A machine's dark acrylic front has a row of blue status lamps behind it. One part must cover the lamp openings from outside and show as a continuous upright line of light.

- The front has two flat facets that meet at a horizontal crease and turn by 19°. Heights below are along the upper facet from that crease.
- Openings: 30 holes of 8 mm in one vertical row, at 14.5 mm pitch, with centres from 38.7 to 459.2 mm.
- The flat surface ends at about 483 mm. It lies 13.5 mm below the surrounding front, and nothing may stand out beyond that.
- The line should run on over the crease, a short way down the lower facet.
- It sees occasional splashes and wiping, and no load.
- One per machine, 20 machines a year.

Light has to pass and spread, and the part sits on acrylic, so it is acrylic too, in an opal blue that scatters the light. Both then grow alike with heat. It is built up from laser-cut 2 mm sheet: a face, bent hot over a form, on two sides cut to the same angle and two ends. This needs no mould. The pieces are annealed before they are cemented together, as laser-cut edges craze in solvent.

A width of 15 mm leaves 11 mm between the sides, which stand 1.5 mm clear of the 8 mm openings. The edges of sides and ends give a glue line 2 mm wide all round, which also keeps splashes out of the openings. The top stands about 468 mm above the crease. The light of the last lamp ends there, so no dark stretch is left above it.

At the crease the strip bends by 19°, its face with an inner radius of 12 mm, and runs on for about 12 mm. The bend shows the right height, at which both legs lie flat. It stops the strip from sliding up but not down, so tape holds it while the glue cures. At 12 mm high it stays 1.5 mm inside the 13.5 mm recess.

Laid flat on the openings, a strip would show them as 30 spots with 6.5 mm of dark front between them. So this one is a channel, whose face stands 10 mm off the front. The lamp board lies 11.8 mm behind the front's face, and each lamp shines through its opening in a widening cone. Where this meets the strip's face, its radius is at least 4 × (11.8 + 10)/11.8 = 7.4 mm. That is more than half the 14.5 mm pitch, so the patches of light meet along the middle of the line. At the line's edges they leave notches up to 4.6 mm long, which get only scattered light and look dimmer.

Over the crease the strip does not yet give a continuous line of light. Its lowest 43 mm lie beyond the light of the lowest lamp, and they stay dark until the front, the lamp board and its spacer are changed. The front's designer is asked for three more 8 mm openings below the lowest, at the same pitch and square to the upper facet like the rest.

The designer of the lamp board and its spacer is asked for a lamp behind each of these. The last sits 4.8 mm below the crease, but the board ends 9.7 mm above it, and the foot of the spacer between board and front would cross the opening next above. So board, spacer and the spacer's window must reach 22 mm further down, with the spacer bevelled by 19° below the crease to clear the lower facet.

The part in FreeCAD (millimetres):

```python
"""Light strip."""

import math
import FreeCAD as App
import Part
from FreeCAD import Vector

SHEET = 1.5
SKIN_TOP = 928
SKIN_FOOT = 70
BROW, CREASE, CHIN = Vector(0, -545, SKIN_TOP), Vector(0, -614, 405), Vector(0, -546, SKIN_FOOT)
PANEL_DEPTH = 12
STRIP = (15, 470)
STRIP_THICK = 2
STRIP_HEIGHT = 12  # holds the face so far off the openings that their patches of light meet on it
STRIP_TAIL = 14
X = Vector(1, 0, 0)


def sheet(path, thick, radius, width):
    """A bent sheet, centred on x = 0: its one face runs through the three points, and its thickness lies to the front."""
    start, bend, end = [p - X * (width / 2) for p in path]
    a = X.cross(bend - start).normalize()
    b = X.cross(end - bend).normalize()
    middle = (a + b).normalize()
    # Both arcs of the bend run round one centre
    centre = bend - (a + b) * (radius / (1 + a.dot(b)))
    near = [centre + n * radius for n in (a, middle, b)]
    far = [centre + n * (radius + thick) for n in (a, middle, b)]
    edges = [
        Part.LineSegment(start, near[0]).toShape(),
        Part.Arc(*near).toShape(),
        Part.LineSegment(near[2], end).toShape(),
        Part.LineSegment(end, end + b * thick).toShape(),
        Part.LineSegment(end + b * thick, far[2]).toShape(),
        Part.Arc(far[2], far[1], far[0]).toShape(),
        Part.LineSegment(far[0], start + a * thick).toShape(),
        Part.LineSegment(start + a * thick, start).toShape(),
    ]
    return Part.Face(Part.Wire(edges)).extrude(X * width)


def facet(end):
    """The directions of the outside of the front, from the crease toward the brow or the chin: along and outward."""
    way = (end - CREASE).normalize()
    across = Vector(math.copysign(1, way.z), 0, 0)
    return way, across.cross(way)


FACETS = [facet(end) for end in (BROW, CHIN)]


def on_panel(k, length):
    """A point of the front panel's sunken middle, so far along a facet."""
    way, outward = FACETS[k]
    return CREASE + way * length - outward * (SHEET + PANEL_DEPTH)


PANEL_CREASE = (SHEET + PANEL_DEPTH) / math.tan(FACETS[0][0].getAngle(FACETS[1][0]) / 2)


def make_light_strip():
    """Drawn where it stands in the machine: y to the rear, z up from the floor.
    STRIP and STRIP_TAIL count from the crease of the surrounding front; from the strip's own bend each leg is 2.3 mm shorter."""
    # The strip's outside, and the room in it, which is open toward the front panel
    outside, room = [
        sheet(
            [on_panel(1, STRIP_TAIL - wall), on_panel(0, PANEL_CREASE), on_panel(0, STRIP[1] - wall)],
            STRIP_HEIGHT - wall,
            STRIP_THICK,
            STRIP[0] - 2 * wall,
        )
        for wall in (0, STRIP_THICK)
    ]
    return outside.cut(room)


result = make_light_strip()
Part.show(result)
```
